This housing joins an AGV wheel's planetary gearing to its suspension carrier and holds the wheel's bearings, running at up to 80 °C in dust; 400 a year. From the carrier's rear face, positive toward the motor, two 25 x 42 x 12 tapered bearings start at -25 and -8 mm, back to back, a 35 x 45 x 7 seal must run on the hub's 35 mm neck between -39 and -26, and a 49 mm shaft disc turns between 5 and 12.75. Steel ring gears of 68.09 mm start at 13 and run past the motor adapter's face at 38, which has four M5 on a 64 mm square; the carrier offers a 50 mm bore and four M5 on a 70 mm circle at 45 degrees, and the loads are 35 N m of torque and 4.8 kN on the outer bearing.

Bearings and gears need one common axis, so a single piece of 6061 holds them all. It is milled from square bar, with ring bore, cup bore and circlip groove cut in one set-up.

The body is 80 mm square and 38 mm long, leaving 6 mm of wall outside the 68 mm ring bore. The rings are 0.09 mm oversize. From 20 to 80 °C aluminium outgrows steel by 68 x 60 x 0.000012 = 0.05 mm, so they stay tight. Two threaded holes in one side take set screws that back up the fit.

A nose 49.96 mm in diameter and 36 mm long reaches into the 50 mm thick carrier, ending 14 mm short of its front face, and puts the bearings near the wheel. Both cups share a 41.98 mm bore, with a circlip groove between them to take their thrust. The outer cup reaches the circlip through a 3.25 mm spacer ring. The seal sits in the nose's end, where the wall is 2.5 mm. Behind the bearings a 52 mm chamber clears the shaft's disc. Only the body's four sides are painted: the nose has just 0.04 mm of play in the carrier's bore, so it stays bare, as do the end faces and bores.

The part in FreeCAD (millimetres):

```python
"""Gear housing. z = 0 is the carrier's rear face and +z points to the motor; the *_Y constants count from the carrier's middle, 25 mm nearer the wheel."""

import math
import FreeCAD as App
import Part
from FreeCAD import Vector

LEAD = 0.5  # lead-in chamfer on seats, spigots and shaft ends
SPIGOT_PLAY = 0.04  # off a milled spigot
PITCH = {3: 0.5, 4: 0.7, 5: 0.8, 6: 1, 8: 1.25, 16: 1.5, 30: 1.5}
TAP_DRILL = {3: 2.5, 4: 3.3, 5: 4.2, 6: 5, 8: 6.8, 16: 14.5, 30: 28.5}
RUN_OUT = 2  # pitches drilled beyond a blind thread
CARRIER_T = 50
NOSE_D, FLANGE_PCD = 50, 70  # 60 frame: 50 pilot, four holes on a 70 circle
NOSE_THREAD = 9.5
GEARBOX = 80
GEARBOX_CORNER = 8
GEARBOX_Y = CARRIER_T / 2
ADAPTER_Y = 63
B32905 = (25, 42, 12)
CUP_FIT = 0.02
NOSE_Y, SEAL_D, SEAL_W = -11, 45, 7  # shaft seal 35 x 45 x 7
OUTER_BEARING_Y, SPACER_L = 0, 5  # back to back; the inner spacer is picked by length to preload the pair by 0.02
CIRCLIP_GROOVE_D, CIRCLIP_GROOVE_W, CIRCLIP_T = 44.5, 1.85, 1.75  # DIN 472, bore 42
DISC_Y = 30
DISC_ROOM_D = 52
RING_Y = 38
RING_D = 68
OUT_PLANET_W = 10
END_PLAY = 0.25
PLANET_WASHER_T = 0.5
PLANET_CARRIER_T = 7.5
THRUST_T = 0.91
ADAPTER_SCREWS = 64
ADAPTER_THREAD = 12
INNER_BEARING_Y = OUTER_BEARING_Y + B32905[2] + SPACER_L
CIRCLIP_Y = INNER_BEARING_Y - CIRCLIP_T
CUP_SEAT_D = B32905[1] - CUP_FIT
OUT_RING_W = PLANET_WASHER_T + OUT_PLANET_W + END_PLAY
IN_RING_Y = RING_Y + OUT_RING_W + THRUST_T
SET_SCREW_Y = (RING_Y + OUT_RING_W / 2, IN_RING_Y + PLANET_CARRIER_T)


def circle_of(count, radius, start=0):
    return [(radius * math.cos(a), radius * math.sin(a)) for a in (math.radians(start + k * 360 / count) for k in range(count))]


def corners(width, height):
    return [(x * width / 2, y * height / 2) for x, y in ((1, 1), (-1, 1), (-1, -1), (1, -1))]


UP, DOWN = Vector(0, 0, 1), Vector(0, 0, -1)


def blind(d, depth, mouth, into):
    return Part.makeCylinder(d / 2, depth, mouth, into)


def lead_in(d, mouth, into):
    return Part.makeCone(d / 2 + LEAD, d / 2, LEAD, mouth, into)


def seat(d, depth, mouth, into):
    """A bore with its lead-in."""
    return blind(d, depth, mouth, into).fuse(lead_in(d, mouth, into))


def tapped(d, depth, mouth, into):
    return blind(d, depth, mouth, into).fuse(blind(TAP_DRILL[d], depth + RUN_OUT * PITCH[d], mouth, into))


def spigot(d, length, base, out):
    tip = Part.makeCone(d / 2, d / 2 - LEAD, LEAD, base + out * (length - LEAD), out)
    return Part.makeCylinder(d / 2, length - LEAD, base, out).fuse(tip)


FLANGE_HOLES = circle_of(4, FLANGE_PCD / 2, 45)
ADAPTER_HOLES = corners(ADAPTER_SCREWS, ADAPTER_SCREWS)
HOUSING_L, NOSE_L = ADAPTER_Y - GEARBOX_Y, GEARBOX_Y - NOSE_Y

housing = Part.makeBox(GEARBOX, GEARBOX, HOUSING_L, Vector(-GEARBOX / 2, -GEARBOX / 2, 0))
housing = housing.makeFillet(GEARBOX_CORNER, [e for e in housing.Edges if abs(e.BoundBox.ZLength - HOUSING_L) < 0.01])
housing = housing.fuse(spigot(NOSE_D - SPIGOT_PLAY, NOSE_L, Vector(0, 0, 0), DOWN))
for x, y in FLANGE_HOLES:
    housing = housing.cut(tapped(5, NOSE_THREAD, Vector(x, y, 0), UP))

housing = housing.cut(seat(SEAL_D, SEAL_W, Vector(0, 0, -NOSE_L), UP))

housing = housing.cut(seat(RING_D, ADAPTER_Y - RING_Y, Vector(0, 0, HOUSING_L), DOWN))
housing = housing.cut(blind(DISC_ROOM_D, ADAPTER_Y - DISC_Y + LEAD, Vector(0, 0, HOUSING_L), DOWN))
for x, y in ADAPTER_HOLES:
    housing = housing.cut(tapped(5, ADAPTER_THREAD, Vector(x, y, HOUSING_L), DOWN))

housing = housing.cut(seat(CUP_SEAT_D, DISC_Y - LEAD - NOSE_Y - SEAL_W, Vector(0, 0, DISC_Y - LEAD - GEARBOX_Y), DOWN))
housing = housing.cut(lead_in(CUP_SEAT_D, Vector(0, 0, SEAL_W - NOSE_L), UP))
housing = housing.cut(blind(CIRCLIP_GROOVE_D, CIRCLIP_GROOVE_W, Vector(0, 0, CIRCLIP_Y + CIRCLIP_GROOVE_W - GEARBOX_Y), DOWN))

for y in SET_SCREW_Y:
    housing = housing.cut(blind(5, GEARBOX / 2, Vector(0, GEARBOX / 2, y - GEARBOX_Y), Vector(0, -1, 0)))

result = housing.removeSplitter()
Part.show(result)
```
